A driverless cart stands on four swivel casters, each below the end of a steel cross tube. This part joins one caster to its tube.

Datum: the caster's swivel axis, x along the cart.
- Tube: 45 mm square, 2 mm wall, running across the cart, centred on x = 0. The part is fixed permanently to its underside.
- Caster: top plate 104 (x) x 78 mm, 4 mm thick, four 9 mm holes at x ±40, y ±30.
- The platform's side wall stands 40 mm outboard of the axis.
- Rib: 3 mm steel on edge, welded to the tube's side that faces the cart's middle. It runs along x, 23.7 to 26.7 mm inboard of the axis, with its lower edge 2 mm above the part.
- Load: 1,800 N upward at the wheel, which trails 38 mm from the axis in any direction.
- A caster must be changeable from below with one tool.
- Dry indoor use; 240 a year.

The caster's screws stand 40 mm from the axis and the tube's side only 22.5 mm, so the tube cannot take them. A flat plate bridges the difference. I laser-cut it from 8 mm S235, which welds to the tube, and tap four M8 holes on 80 x 60 mm before welding: afterwards the rib, 2 mm above the plate, overlaps one hole by 0.7 mm and would stop the tap. The plate is screwed to a jig by these holes while it is welded, and the caster's 9 mm holes take up what distortion is left. Eight millimetres gives one diameter of thread, and no nut has to be held from above.

The plate is 108 x 78 mm. It backs the whole caster plate and leaves 1 mm to the side wall. With the wheel trailing lengthwise, nearly all the load pushes up at one pair of holes: 1,800 x 78/80 = 1,755 N. That is 17.5 mm outside the tube: 31 N m on a section of 78 x 8 mm, or 37 MPa. The thread sets the thickness, not the bending. The corners are rounded 5 mm.

CAD program (build123d, mm):

```python
"""Caster pad."""

from build123d import *

PLATE = 8
SIDES = (-1, 1)
CASTER_PLATE = (104, 78, 4)
CASTER_HOLES = [(a * 40, b * 30) for a in SIDES for b in SIDES]  # caster plate, holes 80 x 60


def at_z(z):
    return Plane.XY.offset(z)


def outline(points, radius=0):
    """A closed polygon; a point's third number rounds that corner."""
    with BuildSketch() as sketch:
        Polygon(*[p[:2] for p in points], align=None)
        for point in points:
            if r := point[2] if len(point) > 2 else radius:
                fillet(sketch.vertices().sort_by_distance((*point[:2], 0))[0], r)
    return sketch.sketch


def rect(u0, u1, v0, v1, radius=0):
    return outline([(u0, v0), (u1, v0), (u1, v1), (u0, v1)], radius)


def centred(length, width, radius=0):
    return rect(-length / 2, length / 2, -width / 2, width / 2, radius)


def drill(plane, points, d, depth):
    """Holes that reach this far to either side of the plane."""
    with Locations(*[plane.location * Pos(*p) for p in points]):
        Hole(d / 2, depth)


with BuildPart() as pad:
    extrude(centred(CASTER_PLATE[0] + 4, CASTER_PLATE[1], 5), PLATE)
    drill(at_z(0), CASTER_HOLES, 8, PLATE)

result = pad.part
```
